Design the left half of a survey drone's nose fairing. Measure y aft from the nose tip and z up from the ground.

It meets its mirror half on the centre plane and joins the fuselage at y 276. There the fuselage is about 182 mm wide, from z 132 to 315, with a 1.1 mm skin. A 6 mm pitot tube passes through the tip at z 221. Bulkheads support the nose from inside at y 52 and y 248.5.

Two battery packs, each 96 mm wide and 176 long, are lowered from above with their ends at y 83 and 259, past a hatch ledge 5.5 mm wide, then pushed 81 mm aft. The packs weigh 5.2 kg together, and the nose joint must carry them at 3 g. Expect sun, rain and -20 to 40 °C. We need 100 a year and have no composite lay-up.

A smooth shell of this size at 100 a year suits ASA sheet, thermoformed in a female mould and then routed. ASA withstands sunlight, and the mould gives the outside its exact shape. The wall is 1.1 mm, matching the fuselage.

The mould parts at the centre plane, so crown and keel fall away from it by 2° for release. Near y 276 the shell steps inward over 2 mm, then runs on as a 9 mm lap inside the fuselage skin with 0.18 mm for adhesive at y 276. The lap runs straight while the fuselage widens, so by y 285 the gap grows to about 0.6 mm at the sides, and the adhesive must be one that fills it. The packs at 3 g weigh 153 N. Each half's lap has about 2,800 mm² of bond, so direct shear is small.

The hatch opening runs from y 64 to 266, which still clears the packs inside its ledge. Its sill rises from z 259 to 289, leaving the full ring of skin at the joint uncut. The corners have 10 and 9 mm radii. Half of a 6.4 mm hole at the tip clears the pitot tube.

The part in FreeCAD (millimetres):

```python
"""Left nose shell."""

import FreeCAD as App
import Part
from FreeCAD import Vector
import math

X, Y, Z = Vector(1, 0, 0), Vector(0, 1, 0), Vector(0, 0, 1)
SIDES = (1, -1)
FAR = 1500
SHELL = 1.1
BOND = 0.18
LAP = 9
SEAT_PLAY = 0.4
WAIST = 222
POD = [(0, 5, 216, 227, 2, 2), (5, 21, 203, 242, 2.3, 2.1), (20, 38, 185, 261, 2.7, 2.3), (50, 54, 165, 279, 3.3, 2.6),
       (90, 67, 151, 293, 3.7, 3), (160, 81, 139, 306, 4.1, 3.4), (280, 91, 132, 315, 4.6, 3.8),
       (400, 95, 129, 313, 5.2, 3.8), (520, 94, 128, 305, 5.3, 3.8), (640, 84, 132, 291, 4.7, 3.6),
       (760, 64, 148, 277, 3.7, 3.2), (880, 47, 170, 265, 3.1, 2.9), (1000, 38, 184, 260, 2.8, 2.8),
       (1165, 32, 193, 257, 2.5, 2.4), (1225, 29, 196, 255, 2.2, 2.2), (1250, 24, 201, 250, 2.1, 2.1)]
POD_DRAFT = 2  # crown and keel fall away from the seam between the halves
NOSE_SEAM = 276
LENGTH = 1250
JOGGLE = 2
PITOT_Z = 221
NOSE_HATCH = [(259, 64, 10), (289, 266, 9)]


def faired(rows, at, spacing=float):
    """The row at a station, on curves that pass through the rows without overshoot."""
    knots = [spacing(r[0]) for r in rows]
    rates = [[(v - u) / (t1 - t0) for u, v in zip(a[1:], b[1:])] for a, b, t0, t1 in zip(rows, rows[1:], knots, knots[1:])]
    slopes = [rates[0], *([2 * p * q / (p + q) if p * q > 0 else 0 for p, q in zip(a, b)] for a, b in zip(rates, rates[1:])), rates[-1]]
    k = min(max(sum(knot <= spacing(at) for knot in knots) - 1, 0), len(rates) - 1)
    h = knots[k + 1] - knots[k]
    t = (spacing(at) - knots[k]) / h
    return (at, *((1 + 2 * t) * (1 - t) ** 2 * a + t * (1 - t) ** 2 * h * p + t * t * (3 - 2 * t) * b + t * t * (t - 1) * h * q
                  for a, b, p, q in zip(rows[k][1:], rows[k + 1][1:], slopes[k], slopes[k + 1])))


def steps(a, b, count):
    return [a + (b - a) * k / (count - 1) for k in range(count)]


def pod_row(y):
    return faired(POD, y, math.sqrt)


def pod_ray(y, turn):
    """x + iz on the pod's section, at an angle from the left waist over the crown."""
    _, half, keel, top, above, below = pod_row(y)
    c, s = math.cos(turn), math.sin(turn)
    high, power = (top - WAIST, above) if s > 0 else (WAIST - keel, below)
    reach = (abs(c) ** power + abs(s) ** power) ** (-1 / power)
    return complex(half * c * reach, WAIST + (high - math.tan(math.radians(POD_DRAFT)) * half * abs(c) * reach) * s * reach)


def pod_point(y, turn, inset=0):
    at, along = pod_ray(y, turn), pod_ray(y, turn + 0.001) - pod_ray(y, turn - 0.001)
    out = -1j * along / abs(along)
    return at - out * inset * math.hypot(1, ((pod_ray(y + 0.1, turn) - at) / out).real / 0.1)


def spline(points, tangents):
    """A cubic spline through the points at parameters 0, 1, 2 and so on, with exact end derivatives."""
    last = len(points) - 1
    factors, partial = [0.0], [tangents[0]]
    for k in range(1, last):
        factors.append(1 / (4 - factors[-1]))
        partial.append(((points[k + 1] - points[k - 1]) * 3 - partial[-1]) * factors[-1])
    slopes = [tangents[1]]
    for factor, part in zip(factors[::-1], partial[::-1]):
        slopes.append(part - slopes[-1] * factor)
    slopes = slopes[::-1]
    before = [p - m * (1 / 3) for p, m in zip(points, slopes)]
    after = [p + m * (1 / 3) for p, m in zip(points, slopes)]
    poles = [points[0], after[0], *(before[k + 1] * 2 - after[k] for k in range(last - 1)), before[-1], points[-1]]
    curve = Part.BSplineCurve()
    curve.buildFromPolesMultsKnots(poles, [4] + [1] * (last - 1) + [4], [float(k) for k in range(last + 1)], False, 3)
    return curve.toShape()


def pod_section(y, inset=0):
    edges = []
    for side in SIDES:
        points = [Vector(p.real, y, p.imag) for p in (pod_point(y, side * turn, inset) for turn in steps(0, math.pi, 25))]
        edges.append(spline(points, [Z * (sign * (points[1].z - points[0].z)) for sign in SIDES]))
    return Part.Wire(edges)


def pod_stations(inset):
    tip = [inset + y for y in (0, 1, 3, 6)] if inset < 2 else []
    return tip + [11, 18, 27, 39, 54, 72, 92, *range(115, 1216, 25), 1234, LENGTH + bool(inset)]


def hatch_outline(half):
    """The nose hatch's opening, seen from the side."""
    corners = [Vector(0, y, z) for z, y, _ in half] + [Vector(0, y, 340) for _, y, _ in half[::-1]]
    return Part.Face(Part.makePolygon(corners + corners[:1]))


def nose(inset=0, end=NOSE_SEAM + LAP):
    """The nose steps in at its seam, to a lap that is bonded into the fuselage."""
    knee, step = NOSE_SEAM - JOGGLE - inset / 3, inset + SHELL + BOND
    sections = [pod_section(y, inset) for y in pod_stations(inset) if y < knee - 12] + [pod_section(knee, inset)]
    body = Part.makeLoft(sections, True, False, False, 8)
    lap = [pod_section(NOSE_SEAM, step).translated(Y * (y - NOSE_SEAM)) for y in (knee + JOGGLE, end + inset)]
    return body.fuse(Part.makeLoft([pod_section(knee, inset), *lap], True, True))


def nose_cuts():
    hatch = hatch_outline(NOSE_HATCH).extrude(X * 120)
    for _, y, radius in NOSE_HATCH:
        corners = [e for e in hatch.Edges
                   if abs(e.CenterOfMass.x - 60) < 1e-6 and abs(e.CenterOfMass.y - y) < 1e-6
                   and abs(e.BoundBox.XLength - 120) < 0.01]
        hatch = hatch.makeFillet(radius, corners)
    pitot = Part.makeCylinder((6 + SEAT_PLAY) / 2, 5, Vector(0, -1, PITOT_Z), Y)
    return [hatch, pitot]


def make_left_nose_shell():
    shell = nose().cut(nose(SHELL))
    shell = shell.common(Part.makeBox(FAR - BOND / 2, 2 * FAR, FAR, Vector(BOND / 2, -FAR, 0)))
    for cut in nose_cuts():
        shell = shell.cut(cut)
    return shell


result = make_left_nose_shell()
Part.show(result)
```
